We need the visible cover of a shaker's table, 400 a year. It also shuts in the mechanism. Datum: table centre and carrier underside.

- Carrier: 138.5 × 96.2 mm, waisted 9 mm at mid-side, top at 7.3. Its two jaw corners are cut off square to the jaws, 60.5 mm from the centre.
- Cam, 42 mm across, top at 4.0, and two 9 mm bearing rings at (±25, 28), top at 5.2: none may rise.
- Hand lever, 3.7 to 6.7 up, sweeps 25 mm at the front wall. Its screws, at radii 19 and 27, must be reachable from above.
- Two diagonal jaws, 18 mm wide, top at 7.2, form corners with faces at x 70.9 and y 49.75. Their 4 mm pins stand 69.9 along the jaw when shut.
- A heater frame, 122 × 78 mm, rests on top, screwed through to the carrier at (±58, ±15). Its leads pass at (39, −2), in a grommet with a neck of 12.4 × 6.4 mm, its length turned 30° from x.

Gripper fingers 25 mm wide come down beside a 127.76 × 85.48 mm plate above. Wiped with disinfectant; circles at up to 3,000 rpm.

Everything here circles at speed, so the cover must be light yet stiff enough to clamp the heater frame on. I mill it from 6061 aluminium with 1.5 mm walls and a 1.7 mm deck, and paint it.

Outside it is 141.8 × 99.5 mm, flush with the open jaws. The sides are recessed 9 mm at the middle, to 61.9 and 40.75 mm from the centre. That is 2 mm inside the plate's edge, so gripper fingers pass.

Bosses under the deck replace separate retainers. Two end 0.1 mm above the cam and two 0.1 mm above the bearing rings. The latter are hollowed 7 mm across, so they cannot touch the inner ring.

The lever's slot is 32 × 3.8 mm. Two 5.5 mm wide slots in the deck reach its screws wherever the cam stands, and the heater hides them later. At the jaws the deck stops 67.5 mm out, 0.4 mm short of the shut pins. The main pocket's inside corners have a 2.2 mm radius for the cutter.

CAD program (CadQuery, mm):

```python
"""Platform shell, right way up; the carrier's underside is at z = 33 here."""

from math import atan2, cos, degrees, hypot, radians, sin, sqrt
import cadquery as cq


def polar(radius, angle):
    return radius * cos(radians(angle)), radius * sin(radians(angle))


def four(x, y):
    return [(x, y), (-x, y), (-x, -y), (x, -y)]


def opposed(x, y):
    return [(x, y), (-x, -y)]


CLEAR = {2: 2.4, 2.5: 2.9, 3: 3.4}
B684 = (4, 9, 4, 5.6)
RING_RELIEF_D, RING_RELIEF = 7, 0.5          # a shoulder touches a guide bearing's outer ring only
DIAGONAL = 45                                # jaws stand at this angle
CORNER_R = 3
COGS = [(-25, 28), (25, 28)]
COG_BEARING_Z = 34.2
TABLE_Z = 33
DECK_Z = 40.3
SHELL_TOP = 42
SHELL = dict(length=141.8, width=99.5, land_x=40.5, land_y=26.5, recess=9)
SHELL_WALL, SHELL_EDGE, NEST_PLAY, NEST_R = 1.5, 0.4, 0.15, 2.2
SLOT_L, SLOT_H, SLOT_Z = 32, 3.8, 38.3
CARRIER_END = 60.5                           # along the jaws
DECK_ACCESS_W = 5.5
CAM_KEEPERS, CAM_KEEPER_D, CAM_KEEPER_Z = opposed(12, -9), 5, 37.1
BEARING_KEEPER_D, BEARING_KEEPER_Z = 9.4, COG_BEARING_Z + B684[2] + 0.1
JAW_V = (SHELL["length"] - SHELL["width"]) / 2 / sqrt(2)
JAW_W = 18
JAW_PLAY = 0.2
DECK_EDGE = -67.5
RELIEF_R = 1.6
CAM_SWING = 20
OVERTRAVEL = 1.5                             # degrees that the cam can turn beyond open
LEVER_ANGLE = -90 - CAM_SWING / 2
LEVER_SCREWS = (19, 27)
SCREW_PATHS = [(polar(r, LEVER_ANGLE - OVERTRAVEL), polar(r, LEVER_ANGLE + CAM_SWING)) for r in LEVER_SCREWS]   # where the lever's screws travel with the cam
HOLE_X = 58
FRAME_SCREWS = four(HOLE_X, 15)
HARNESS_AT = (39, -2)
HARNESS_HEADING = 120
GROMMET_NECK = (12.4, 6.4, RELIEF_R)


def level(z, at=(0, 0), angle=0):
    return cq.Workplane("XY", origin=(*at, z)).transformed(rotate=(0, 0, angle))


def rounds(points, d, z0, z1):
    return level(z0).pushPoints(points).circle(d / 2).extrude(z1 - z0)


def slot_between(a, b, width, z0, z1):
    dx, dy = b[0] - a[0], b[1] - a[1]
    middle = ((a[0] + b[0]) / 2, (a[1] + b[1]) / 2)
    return level(z0, middle).slot2D(hypot(dx, dy) + width, width, degrees(atan2(dy, dx))).extrude(z1 - z0)


def waisted(length, width, land_x, land_y, recess):
    """Four corner lands with a gripper recess between each pair."""
    x, y = length / 2, width / 2
    quarter = [(x - recess, land_y - recess), (x, land_y), (x, y), (land_x, y), (land_x - recess, y - recess)]
    half = quarter + [(-a, b) for a, b in reversed(quarter)]
    return level(TABLE_Z).polyline(half + [(-a, -b) for a, b in half]).close()


def jaw_notch(back, top):
    return (
        level(TABLE_Z, angle=DIAGONAL)
        .pushPoints(opposed(back - 15, JAW_V))
        .rect(30, JAW_W + 2 * JAW_PLAY)
        .extrude(top - TABLE_Z)
    )


shell = (
    waisted(**SHELL)
    .extrude(SHELL_TOP - TABLE_Z)
    .edges("|Z").fillet(CORNER_R)
    .faces(">Z").edges().chamfer(SHELL_EDGE)
)

# the carrier's nest, with the two jaw corners cut off
between_jaws = (
    level(TABLE_Z, angle=DIAGONAL)
    .rect(2 * (CARRIER_END + NEST_PLAY), 2 * SHELL["length"])
    .extrude(DECK_Z - TABLE_Z)
)
nest = (
    waisted(**SHELL)
    .offset2D(-SHELL_WALL, "intersection")
    .extrude(DECK_Z - TABLE_Z)
    .intersect(between_jaws)
    .edges("|Z").fillet(NEST_R)
)
shell = (
    shell.cut(nest)
    .cut(jaw_notch(-CARRIER_END + 1, DECK_Z))
    .cut(jaw_notch(DECK_EDGE, SHELL_TOP))
)

shell = shell.union(rounds(CAM_KEEPERS, CAM_KEEPER_D, CAM_KEEPER_Z, DECK_Z))   # keep the cam down
shell = shell.union(rounds(COGS, BEARING_KEEPER_D, BEARING_KEEPER_Z, DECK_Z))   # shut in the guide bearings' outer rings
shell = shell.cut(rounds(COGS, RING_RELIEF_D, BEARING_KEEPER_Z, BEARING_KEEPER_Z + RING_RELIEF))

side_slot = (
    cq.Workplane("XZ", origin=(0, -(SHELL["width"] / 2 - SHELL["recess"]), 0))
    .center(0, SLOT_Z)
    .slot2D(SLOT_L, SLOT_H)
    .extrude(-2 * SHELL_WALL)
)
shell = shell.cut(side_slot)
shell = shell.cut(rounds(FRAME_SCREWS, CLEAR[2], DECK_Z, SHELL_TOP))

# the lever's screws are reached wherever the cam stands
for a, b in SCREW_PATHS:
    shell = shell.cut(slot_between(a, b, DECK_ACCESS_W, DECK_Z, SHELL_TOP))

# a rounded opening that lies along the row of leads
grommet = (
    level(DECK_Z, HARNESS_AT, HARNESS_HEADING - 90)
    .rect(GROMMET_NECK[0], GROMMET_NECK[1])
    .extrude(SHELL_TOP - DECK_Z)
    .edges("|Z").fillet(GROMMET_NECK[2])
)
shell = shell.cut(grommet)

result = shell
```
